The robot's spray arm hangs from a pan on two long threaded rods, which are stiff one way but sway the other. A brace on each side should stop the sway. Forty a year.

A plastic crosspiece joins the rods. Take its middle, at the height of its two side holes, as datum, y sideways, z up. There is one blind hole from each flank, 5.6 mm in diameter, running in from y = 17 to y = 2. The brace may only push there; it isn't fastened. The pan's underside is at z = 196. It is 2 mm thick, with a 6.6 mm hole at y = 115 and 31 mm of free height above. A converter hangs 20 mm below the pan between y = 33 and 91.

The arm's jolts push the lower end sideways with up to 40 N. It is outdoors, with spray about.

A single bent wire joins the two points without any weld or bracket. It starts level, 26 mm to the first bend's corner, so that it fills the blind hole and pushes on its floor. Then it slopes up to y = 115 and ends in an upright stem of 46 mm that enters the pan squarely. Both bends have a 10 mm radius, and the slope passes well below the converter.

The stem's last 24 mm are threaded M6. A nut on each side of the pan clamps it and also sets the height; the end stands 10 mm above the pan.

The wire is 5.3 mm thick, because an M6 thread is rolled on about that size. Wire of 5.4 mm is 0.1 mm too thick: the thread comes out too full for its nut. On 5.3 mm nothing has to be turned down. With 40 N sideways the brace carries about 88 N along its line. The upper bend lies 15 mm off that line, which makes 1.3 N m, or some 90 MPa in the 5.3 mm wire. That is comfortable for 304 stainless, which also needs no coating against the spray.

The model, in FreeCAD:

```python
"""Hanger brace."""

import math
import FreeCAD as App
import Part
from FreeCAD import Vector

TUBE = 25
UNDER = 761  # underside of the frame
TOP = UNDER + TUBE
PAN_T = 2
PAN_Z = TOP - 2 * PAN_T  # underside of the pan
BRACE_WIRE, BRACE_Y, BRACE_Z, BRACE_IN, BRACE_STUB, BRACE_STEM, BRACE_R, BRACE_THREAD = 5.3, 115, 586, 2, 26, 46, 10, 24
BRACE_TOP = PAN_Z + 12


def wire(points, d, radius):
    """Round wire bent through points."""
    edges = []
    start = points[0]
    for before, corner, after in zip(points, points[1:], points[2:]):
        u = (corner - before).normalize()
        v = (after - corner).normalize()
        half = u.getAngle(v) / 2
        setback = radius * math.tan(half)
        a = corner - u * setback
        b = corner + v * setback
        middle = corner + (v - u).normalize() * (radius / math.cos(half) - radius)
        edges.append(Part.LineSegment(start, a).toShape())
        edges.append(Part.Arc(a, middle, b).toShape())
        start = b
    edges.append(Part.LineSegment(start, points[-1]).toShape())
    profile = Part.Wire([Part.makeCircle(d / 2, points[0], points[1] - points[0])])
    return Part.Wire(edges).makePipeShell([profile], True, False)


BRACE_PATH = [
    Vector(0, BRACE_IN, 0),
    Vector(0, BRACE_IN + BRACE_STUB, 0),
    Vector(0, BRACE_Y, BRACE_TOP - BRACE_Z - BRACE_STEM),
    Vector(0, BRACE_Y, BRACE_TOP - BRACE_Z),
]


def make_hanger_brace():
    brace = wire(BRACE_PATH, BRACE_WIRE, BRACE_R)
    thread = Part.makeCylinder(6 / 2, BRACE_THREAD, BRACE_PATH[-1], Vector(0, 0, -1))  # rolled M6
    return brace.fuse(thread).removeSplitter()


result = make_hanger_brace()
Part.show(result)
```
